Cooling water from a rescue boat's motor leaves through the transom, where the operator can see that it flows. The fitting is glued into an 8 mm hole in the 3 mm plastic wall and must be tight there. Inside the hull it takes a silicone hose of 5 mm bore and 8 mm outside diameter, which needs 10 mm of grip and is held by a spring clip; the water comes at up to 1 bar, through passages of 3 mm elsewhere in the circuit. Sea water wets both ends. Two hundred a year are enough.

This is a small round fitting with a hole through it, so it is turned and parted from 6061-T6 bar and anodised against sea water.

A 12 mm flange, 2 mm thick, lies on the outside of the transom and gives 2 mm of sealing face round the 8 mm hole. The 7.9 mm spigot behind it is 6 mm long: it fills the 3 mm wall and stands 3 mm inside.

The hose tail is 11 mm long for the 10 mm of grip. It starts at 4.6 mm, so the hose slips on, and rises to a 6 mm barb, which stretches the 5 mm bore by a fifth. Behind the barb it drops to 5.2 mm, where the clip can sit. The 3 mm bore matches the rest of the circuit, and the thinnest wall, at the tip, is 0.8 mm.

The model, in FreeCAD:

```python
"""Water outlet."""

import FreeCAD as App
import Part
from FreeCAD import Vector

TAIL_BORE = 3
BARB = [(4.6, 0), (6, 4), (5.2, 4), (5.2, 11)]  # the hose tail: diameter, way from its tip
TAIL_L = BARB[-1][1]
TELLTALE_BODY = [*[(d, z - TAIL_L - 6) for d, z in BARB], (7.9, -6), (7.9, 0), (12, 0), (12, 2)]
profile = [(TAIL_BORE, TELLTALE_BODY[0][1]), *TELLTALE_BODY, (TAIL_BORE, 2)]

points = [Vector(d / 2, 0, z) for d, z in profile]
face = Part.Face(Part.makePolygon(points + points[:1]))

result = face.revolve(Vector(0, 0, 0), Vector(0, 0, 1), 360)
Part.show(result)
```
